A plastic end bracket latches onto a 35 mm steel rail but cannot grip it for years without creeping. This part supplies the grip. We need 2,000,000 a year, one per bracket.

Datum: middle of the rail's back; x across, y along, z outward.

- Press outward-facing lip edges at x = ±17.5 (±0.15), front faces at z = 7.5, lips 1 or 1.5 mm thick.
- Resist 50 N along y, either way, shared by both lips; draw the bracket down.
- Slide on by hand from the front.
- Enter the body from below, through a slot centred on y = 0.8, 0.85 mm wide at z = 19.7 and 1.26 mm at z = 0. Around each lip it opens further, to y = -0.95.
- Centre the body between seats at x = ±9.05, below z = 19.9. Lock over a ledge at z = 8.7, on the +y side.
- Bear up against the slot's roof, at z = 18 from x = ±9.05 to ±12, as the body is pushed onto the rail.
- Stop the body's release lug (x = 21.4, z = 3.6 to 5.8) after 1.4 mm outward.
- -50 to +100 °C, indoors.

Lasting force in a slot 0.85 mm wide points to flat spring steel: stainless steel 420, 0.8 mm thick, stamped soft and then hardened.

A bow 2.6 mm deep spans the rail, with a leg at each end. The claws are 1.3 mm closer than the nominal rail is wide. At an estimated 51 N/mm, less 0.1 mm of bite a side, each presses with about 55 N. With a 10.2 mm lever the bow sees 55 x 10.2 / 0.90 = 620 MPa, against a yield near 1,430 MPa.

Friction of 0.15 would hold only 2 x 55 x 0.15 = 17 N. Each claw is therefore turned 45° so that its sharp burr corner must plough the lip. A 10° rake draws the bracket down, and a 27° ramp below spreads the claws as it goes on.

Two upright bars end in ears that centre the body. Tongues below them, set 14° toward +y, click over the ledge. A tail beside one claw stops the lug.

The model, in build123d:

```python
"""Grip spring. It lies on its burr side, which goes to the back of the bracket.

Drawn flat: y here is the brief's z, and z here runs from the brief's y = 1.2 toward its -y.
Back means the brief's +y, front its -y.
"""

from math import radians, tan
from build123d import *

RAIL_W = 35
RAIL_H = 7.5
RAIL_T = 1
LIP_X, LIP_Z = RAIL_W / 2, RAIL_H - RAIL_T
WIDTH = 6
CORNER = 0.3
HALF = WIDTH / 2
SPRING_T = 0.8
SPRING_R = 0.5
PRELOAD = 1.3
BOW_TOP, BOW_H, LEG_X, NECK, BEND_R = 18, 2.6, 20.2, 1.5, 1.5 * SPRING_T
BOW_Z = BOW_TOP - BOW_H
BLEND_R, BLEND_L, BLEND_H, KNEE = 8, 2, 0.4, (17.7, BOW_Z - 0.7, 2.8)
CLAW_X, CLAW_TURN, RAKE, RAMP, CREST_R = 19, 45, 10, 27, 3
CLAW_TOP, CREST_Z, TOE_Z = 7.9, 5.3, 1.7
CLAW = [(LIP_X - PRELOAD / 2 + (z - LIP_Z) * tan(radians(RAKE)), z) for z in (CLAW_TOP, CREST_Z)]
TOE = (CLAW[1][0] + (CREST_Z - TOE_Z) * tan(radians(RAMP)), TOE_Z)
BAR_X, BAR_W, EAR_TOP = 8, 2, BOW_TOP + 1.7
TONGUE_Z, TONGUE_L, TONGUE_SET = 12.2, 3.3, 14
BAR_IN, BAR_OUT = BAR_X - BAR_W / 2, BAR_X + BAR_W / 2
UNDERSIDE = [(BAR_IN - BLEND_L, BOW_Z, BLEND_R), (BAR_IN, BOW_Z - BLEND_H), (BAR_IN, TONGUE_Z - TONGUE_L),
             (BAR_OUT, TONGUE_Z - TONGUE_L), (BAR_OUT, BOW_Z - BLEND_H), (BAR_OUT + BLEND_L, BOW_Z, BLEND_R),
             (14.8, BOW_Z, BLEND_R), KNEE, (CLAW_X, CLAW_TOP + 1), (CLAW_X, CLAW_TOP), CLAW[0]]
TOPSIDE = [(CLAW_X + NECK, CLAW_TOP), (LEG_X, BOW_TOP, 3.5),
           (BAR_OUT, BOW_TOP), (BAR_OUT, EAR_TOP), (BAR_IN, EAR_TOP), (BAR_IN, BOW_TOP)]
LUG_X = 21.4
STOP_GAP = 1.4
TAIL_SPREAD = 0.6
TAIL_X, TAIL_W, TAIL_TOP = LUG_X + STOP_GAP - TAIL_SPREAD, 1.2, 5
TAIL = [(*CLAW[1], CREST_R), TOE, (TAIL_X + TAIL_W, TOE_Z), (TAIL_X + 0.9, TAIL_TOP, 0.4), (TAIL_X, TAIL_TOP, 0.4),
        (TAIL_X, TOE_Z + TAIL_W), (19.7, TOE_Z + TAIL_W), (19.8, 6.2)]
HEEL = [CLAW[1], (22.2, CREST_Z), (22.2, 6.7), (LEG_X, 6.7)]
SPRING = UNDERSIDE + TAIL + TOPSIDE + [(-x, *rest) for x, *rest in (UNDERSIDE + HEEL + TOPSIDE)[::-1]]


def outline(corners, radius=CORNER):
    """A face through corners, each rounded by its own radius or the usual one."""
    with BuildSketch() as sketch:
        with BuildLine():
            FilletPolyline([c[:2] for c in corners], radius=[(*c, radius)[2] for c in corners], close=True)
        make_face()
    return sketch.face()


contour = extrude(outline(SPRING, SPRING_R), HALF, both=True)
with BuildPart() as spring:
    with BuildSketch():
        add(outline(SPRING, SPRING_R))
        Rectangle(2 * BAR_OUT + 1, 2 * TONGUE_Z, mode=Mode.SUBTRACT)
        Rectangle(2 * CLAW_X, 2 * (CLAW_TOP + SPRING_R), mode=Mode.SUBTRACT)
    extrude(amount=SPRING_T)

    for side in (-1, 1):
        # Tongue, set toward the back
        root = spring.faces().sort_by_distance((side * BAR_X, TONGUE_Z, SPRING_T / 2))[0]
        axis = Axis((0, TONGUE_Z, -BEND_R), (1, 0, 0))
        revolve(root, axis, TONGUE_SET)
        extrude(root.rotate(axis, TONGUE_SET), TONGUE_L - radians(TONGUE_SET) * (BEND_R + SPRING_T / 2))

        # Claw, turned toward the front
        with BuildLine(Plane.XZ, mode=Mode.PRIVATE) as claw:
            bend = JernArc((side * CLAW_X, 0), (-side, 0), BEND_R + SPRING_T, -side * CLAW_TURN)
            Line(bend @ 1, bend @ 1 + 2 * (bend % 1))
        for edge in claw.edges():
            face = (Face.extrude(edge, (0, CLAW_TOP + SPRING_R, 0)) & contour).face()
            thicken(face, SPRING_T, normal_override=(0, 0, 1))

result = spring.part
```
